- Holds four slotted contacts on a circuit board and guides a wire of 22 to 26 AWG into each.
- Datum: middle of the block's foot on the board. Wires lie along x, side by side in y; z up.
- Contacts: at y ±2.85 and ±6.66, standing square to the wires; 0.4 mm thick, 2.9 mm wide with barbs 3.1 mm across 1 mm above the shoulders, 10.6 mm high. The conductor sits 8 mm above the shoulders. Tails 1 mm wide go down into the board.
- Tool, 110 type: its blade straddles posts 3.8 mm across and 4.7 mm high, and trims the wire on a flat beside them, level with the wire's underside. It strikes with 150 N. Either side may face the cable.
- Neighbours: like blocks 15 mm away in x, 26 mm in y. Screw heads 5.6 mm across may stand at either end, their middles 13 mm away in y.
- UL 94 V-0, up to 60 °C.
- 960,000 a year; mould without slides.

Repeated blows call for a tough plastic, so this is V-0 polycarbonate from a two-plate mould that opens upward. All of the wire guidance faces up, and no slide is needed.

The contacts' shoulders rest on a 1.5 mm floor, which puts the conductor at z 9.5. The wire slot's floor is at 8.9, leaving 0.6 mm for insulation and half the copper. The slot is 1 mm wide at the bottom and flares to 2.8 mm at the top, so a wire finds its way in.

Above z 8.9 the 6 mm body narrows to 3.8 mm towers. That leaves a ledge about 1 mm wide on both sides for the blade, and the block fits either way round.

Pockets are 1.2 mm wide for a 0.4 mm contact, because a core as thin as the contact would bend in the mould. Lengthwise they measure 3 mm, so the barbs bite. The tool strikes one wire at a time. On an outer one, 2.85 mm from the block's end, 150 N bears on the nearest 8.5 mm of the foot and peaks at about 6 MPa; polycarbonate yields at about 60 MPa.

The model, in CadQuery:

```python
"""Punch-down block."""

from math import radians, tan
import cadquery as cq

DRAFT = 0.5
CORE_R = 0.35
BLOCK_W, BLOCK_L, BLOCK_H, BLOCK_FLOOR = 6, 19, 13.6, 1.5
FORK_PITCH = 3.81
PAIR_PITCH = 9.5
POCKET_W, POCKET_L, POCKET_HOLE, WIRE_SLOT, WIRE_Z, WIRE_MOUTH = 1.2, 3, 1.2, 1, 8.9, 2.8
TOWER_W, LEDGE_R = 3.8, 0.2  # a 110 blade straddles the towers and trims the wire on the ledge beside them
FORK_YS = [(pair * PAIR_PITCH + wire * FORK_PITCH) / 2 for pair in (-1, 1) for wire in (-1, 1)]

mouth = BLOCK_H - WIRE_MOUTH / 2
outline = cq.Sketch().rect(BLOCK_W, BLOCK_L).vertices().fillet(0.8)
block = cq.Workplane("XY").placeSketch(outline).extrude(BLOCK_H, taper=DRAFT)

top = TOWER_W / 2 - (BLOCK_H - WIRE_Z) * tan(radians(DRAFT))
ledge = (
    cq.Workplane("XZ", origin=(0, BLOCK_L / 2, 0))
    .polyline([(TOWER_W / 2, WIRE_Z), (BLOCK_W, WIRE_Z), (BLOCK_W, BLOCK_H), (top, BLOCK_H)])
    .close()
    .extrude(BLOCK_L)
    .edges("|Y").edges("<Z").edges("<X")
    .fillet(LEDGE_R)
)
block = block.cut(ledge).cut(ledge.mirror("YZ"))

flare = 2 * (BLOCK_H - BLOCK_FLOOR) * tan(radians(DRAFT))
pocket = (
    cq.Sketch().rect(POCKET_W + flare, POCKET_L + flare).vertices().fillet(CORE_R)
)  # the fork stands square to the wire
pockets = (
    cq.Workplane(cq.Plane(origin=(0, 0, BLOCK_H), xDir=(1, 0, 0), normal=(0, 0, -1)))
    .pushPoints([(0, y) for y in FORK_YS])
    .placeSketch(pocket)
    .extrude(BLOCK_H - BLOCK_FLOOR, taper=DRAFT)
)
holes = (
    cq.Workplane("XY")
    .pushPoints([(0, y) for y in FORK_YS])
    .circle(POCKET_HOLE / 2)
    .extrude(BLOCK_FLOOR)
)
block = block.cut(pockets).cut(holes)

side = [(WIRE_SLOT / 2, WIRE_Z), (WIRE_SLOT / 2 + 0.05, mouth), (WIRE_MOUTH / 2, BLOCK_H)]
slot = (
    cq.Workplane("YZ", origin=(-BLOCK_W / 2, 0, 0))
    .polyline(side + [(-y, z) for y, z in side[::-1]])
    .close()
    .extrude(BLOCK_W)
    .edges("|X").edges("<Z")
    .fillet(CORE_R)
)
for y in FORK_YS:
    block = block.cut(slot.translate((0, y, 0)))  # wire slots

result = block
```
